- Carries one end of a dredging auger in the hood's end plate and keeps sludge out of the bearing, at 20 m depth.
- Datum: the end plate's inner face; outward is positive.
- End plate: 0 to 7.9 mm, with an 80.35 mm hole and four M8 threads on a 98 mm circle.
- Bearing: 22207, 72 mm outside, from -4 to 19 mm. A separate flat cover holds its outer ring.
- Shaft: a 47 mm collar, to -23.5 mm at the auger's fixed end and to -25 mm at its floating end, then a 42 mm seal track to the bearing.
- Seals: two, 42 x 62 x 7 mm. A support ring, 72 mm outside and 0.5 mm thick, backs the inner one.
- An M6 nipple must feed grease between the seals, within reach from the hood's open front.
- Load: 5.7 kN across the shaft.
- 120 a year.

Everything here is round and on one axis, so the housing is turned from C45 bar. It is bolted, not welded, so the steel's carbon does no harm.

An 80 mm body passes through the plate and reaches 25 mm into the hood. That depth holds, from the wet end, a 2 mm lip, two 7 mm seals with 4.5 mm between them, the support ring and the start of the bearing. At the fixed end the lip's 50 mm mouth runs round the 47 mm collar with 1.5 mm of gap, which keeps rags off the seal; at the floating end the gap is 4 mm, round the seal track.

The 72 mm seat leaves 4 mm of wall, most of it inside the end plate's hole. The 118 mm flange bears on the plate's outer face, and four 9 mm holes pass the bolts. The housing ends flush with the bearing, so a flat cover clamps the outer ring.

The nipple's hole enters from the side, 11.25 mm from the wet end, in the middle of the gap between the seals. The wall is 9 mm thick, but the gap is only 4.5 mm: a 6 mm hole right through would cut 0.75 mm into each seal's seat, and its edge could shave the wet seal as that is pressed past. So the hole for the M6 thread stops 7 mm deep, which holds the nipple's 5.5 mm of thread and leaves 1.5 mm for the tap's lead. A 3 mm hole, deburred inside, leads from there into the gap, 0.75 mm clear of each seat.

The model, in OpenSCAD:

```openscad
// Bearing housing. From its wet end along z: lip, two seals with grease fed between them, support ring, bearing.

$fn = 192;
eps = 0.01;

PLATE_8 = 7.94;
LEAD_IN = 0.5;
CLEAR_8 = 9;
AUGER_BEARING = [35, 72, 23];  // 22207, self-aligning by 1.5 degrees
SEAT_PRESS = 0.02;
AUGER_SEAL = [42, 62, 7];
SEAL_SUPPORT = [56, 72, 0.5];  // DIN 988; clamped under each auger bearing's outer ring, it backs the inner seal against the water's pressure
HOUSING_D = 80;
HOUSING_FLANGE = 118;
HOUSING_CIRCLE = 98;
HOUSING_NOSE = 25;
HOUSING_MOUTH = 50;
HOUSING_LIP = 2;
SEAL_GAP = 4.5;
// depth of the nipple's M6 hole, and the hole from there into the gap between the seals, deburred inside
NIPPLE_TAP = 7;
GREASE_WAY = 3;
HOUSING_SHOULDER = HOUSING_LIP + 2 * AUGER_SEAL[2] + SEAL_GAP;
HOUSING_SEAT = HOUSING_SHOULDER + SEAL_SUPPORT[2];
HOUSING_L = HOUSING_SEAT + AUGER_BEARING[2];

seal = AUGER_SEAL[1] / 2;
seat = (AUGER_BEARING[1] - SEAT_PRESS) / 2;
flange = HOUSING_NOSE + PLATE_8;
mouth = HOUSING_MOUTH / 2;
nose_chamfer = 2;

// A body of revolution about z from its half section: [radius, z]
module body() {
    rotate_extrude()
        polygon([
            [mouth, 0],
            [HOUSING_D / 2 - nose_chamfer, 0],
            [HOUSING_D / 2, nose_chamfer],
            [HOUSING_D / 2, flange],
            [HOUSING_FLANGE / 2 - LEAD_IN, flange],
            [HOUSING_FLANGE / 2, flange + LEAD_IN],
            [HOUSING_FLANGE / 2, HOUSING_L - LEAD_IN],
            [HOUSING_FLANGE / 2 - LEAD_IN, HOUSING_L],
            [seat + LEAD_IN, HOUSING_L],
            [seat, HOUSING_L - LEAD_IN],
            [seat, HOUSING_SHOULDER],
            [seal + LEAD_IN, HOUSING_SHOULDER],
            [seal, HOUSING_SHOULDER - LEAD_IN],
            [seal, HOUSING_LIP],
            [mouth, HOUSING_LIP]
        ]);
}

module housing_holes() {
    for (angle = [45 : 90 : 315])
        rotate([0, 0, angle])
            translate([HOUSING_CIRCLE / 2, 0, -eps])
                cylinder(d = CLEAR_8, h = HOUSING_L + 2 * eps);
}

module housing_nipple() {
    translate([-HOUSING_D / 2 - eps, 0, HOUSING_LIP + AUGER_SEAL[2] + SEAL_GAP / 2])
        rotate([0, 90, 0]) {
            cylinder(r = 3, h = NIPPLE_TAP + eps);
            cylinder(d = GREASE_WAY, h = HOUSING_D / 4 + eps);
        }
}

difference() {
    body();
    housing_holes();
    housing_nipple();
}
```
